- Job: the middle section of a servo motor's housing. It holds the stator core, takes its heat away and closes the gap between two end brackets.
- Core: 74 mm across, ±0.045, and 21 mm long. It stands 1.5 mm out of the frame at both ends. A 2 mm wide key in it reaches radius 37.9, straight down.
- Brackets: clamp on both end faces with four M3 bolts at x ±16, y ±36.2 from the axis. Their outline is a 77 mm circle with straight flanks to 3.5 mm lobes round the bolts, flat at 39.75 mm above and below.
- A 2 mm pin at (-12, -37.3) aligns all three.
- A flat gasket 28 mm wide bears on the top, across the rear joint.
- Torque 1.82 N m peak; heat about 30 W; frame up to 95 °C.
- Dust and water jets outside (IP65); liquid sealant closes the joints at both end faces. 20,000 a year.

The outline is the same all along, so this is a slice of extruded 6063-T6, sawn, faced to 18 mm and bored. Aluminium carries the heat well, but it grows more than the steel core. At 95 °C the fit loses about 11.5e-6 × 74 × 75 = 0.064 mm.

The bore is therefore 73.86 mm. With an H7 bore the fit is 0.065 to 0.185 mm tight, so even the loosest pair just holds when hot. The tightest pair puts about 0.185 / 74 × 70,000 = 175 MPa in the wall on average. The wall is only 1.57 mm at the sides and may take a slight set there, which I accept.

Heated to 160 °C, the bore opens by about 0.24 mm and drops over any core. A 0.3 mm chamfer leads it on. The keyway, 2.06 mm wide, sets the angle during that drop and backs up the fit against torque. It ends at radius 38, which leaves 1.75 mm of wall.

The part in build123d (millimetres):

```python
"""Stator frame. A slice of an extruded section, shrunk onto the stack and clamped between the brackets.

z runs along the motor's axis from its mounting face toward the rear, so the slice lies from z = 14 to 32; y is up.
"""

from math import acos, atan2, cos, hypot, radians, sin, tan
from build123d import *

FLANGE = 80
STACK_FROM = 14
STACK_TO = 32
BODY_R = 38.5
BOLT_X = 16
BOLT_Y = 36.2
BOLT_HOLE = 3.4
DRAFT = 1
STOCK = 0.5
FRAME_LEAD_IN = 0.3
SLOPE = tan(radians(DRAFT))
BODY_TOP = FLANGE / 2 - (STACK_FROM + STOCK) * SLOPE
LOBE_R = BODY_TOP - BOLT_Y
FLANK = atan2(BOLT_Y, BOLT_X) - acos((BODY_R - LOBE_R) / hypot(BOLT_X, BOLT_Y))
BOLTS = [(x, y) for y in (BOLT_Y, -BOLT_Y) for x in (BOLT_X, -BOLT_X)]
STATOR_D = 74
SHRINK_FIT = 0.14
FRAME_BORE = STATOR_D - SHRINK_FIT
STATOR_KEY = 2
NOTCH_DEPTH = 1.1
STATOR_KEYWAY_W = 2.06
STATOR_KEY_R = STATOR_D / 2 - NOTCH_DEPTH
STATOR_KEYWAY_R = STATOR_KEY_R + STATOR_KEY + 0.1
DOWEL = (-12, -37.3)
DOWEL_D = 2


def level(z):
    return Plane.XY.offset(z)


def figure(corners, plane=Plane.XY):
    """A closed sketch through corners (x, y) or (x, y, radius)."""
    with BuildSketch(plane) as sketch:
        Polygon(*[c[:2] for c in corners], align=None)
        for x, y, radius in (c for c in corners if len(c) == 3):
            fillet(sketch.vertices().sort_by_distance((x, y, 0))[0], radius)
    return sketch.sketch


def mirrored(half):
    return [*half, *[(-x, *rest) for x, *rest in reversed(half)]]


def outline(inset=0):
    """The body: a circle drawn out by flat flanks to four lobes round the tie bolts."""
    r, top = BODY_R - inset, BODY_TOP - inset
    x = (r - top * sin(FLANK)) / cos(FLANK)
    return mirrored([(x, -top, LOBE_R - inset), (r / cos(FLANK), 0, r), (x, top, LOBE_R - inset)])


with BuildPart() as frame:
    extrude(figure(outline(), level(STACK_FROM)), amount=STACK_TO - STACK_FROM)
    Hole(FRAME_BORE / 2)
    chamfer([e for e in frame.edges().filter_by(GeomType.CIRCLE) if e.is_closed], FRAME_LEAD_IN)
    with Locations(*BOLTS):
        Hole(BOLT_HOLE / 2)
    with Locations(DOWEL):
        Hole(DOWEL_D / 2)
    with Locations((0, 0, STACK_FROM)):
        Box(STATOR_KEYWAY_W, STATOR_KEYWAY_R, STACK_TO - STACK_FROM, align=(Align.CENTER, Align.MAX, Align.MIN), mode=Mode.SUBTRACT)

result = frame.part
```
